Please design the posts that carry the deck of our reception robot above its chassis. Four stand between the two plates, at about 105 mm either side of the middle and 135 mm ahead of and behind it.

Measured from the floor, the chassis plate's top is at 24.8 mm and the deck's underside at 237.8 mm. Both plates are 4.76 mm thick and have a 6.6 mm hole on each post's axis. The robot's whole column, with arms and head, stands on the deck, so the deck must not sway or sit crooked.

A visitor's pull at the shoulder, up to the point where the robot tips, puts about 300 N along a post, in push or pull, and 25 N across its end. It stays indoors and dry. The yearly need is 240.

The gap fixes the length: 237.8 − 24.8 = 213 mm. What remains is to make the post stiff and its ends square. A plain round bar does both. It is sawn, faced at both ends and tapped, with nothing else to machine.

I use 19.05 mm bar in 6061-T6. With both ends held flat, 25 N across moves the deck by 25 × 213³ / (12 × 69,000 × 6,465) = 0.045 mm, so sway is no concern. The wide end faces also give each plate a broad seat round its screw.

Each end has an M6 thread 13 mm deep, drilled three pitches deeper for the tap. A 16 mm screw through the 4.76 mm plate enters 11 mm, nearly twice its diameter, which is ample in aluminium for 300 N.

The part in OpenSCAD (millimetres):

```openscad
// Deck post. It stands along z; z = 0 is its lower end, on the chassis plate's top, 24.8 mm above the floor.

$fn = 96;

THREAD_D = 6;
PITCH = 1;
POST_THREAD = 13;
POST_D = 19.05;
POST_LENGTH = 213;
eps = 0.01;

// Blind thread up from z = 0, drilled three pitches deeper.
module tapped(d, pitch, depth) {
    translate([0, 0, -eps]) {
        cylinder(d = d, h = depth + eps);
        cylinder(d = d - pitch, h = depth + 3 * pitch + eps);
    }
}

difference() {
    cylinder(d = POST_D, h = POST_LENGTH);
    tapped(THREAD_D, PITCH, POST_THREAD);
    translate([0, 0, POST_LENGTH])
        mirror([0, 0, 1])
            tapped(THREAD_D, PITCH, POST_THREAD);
}
```
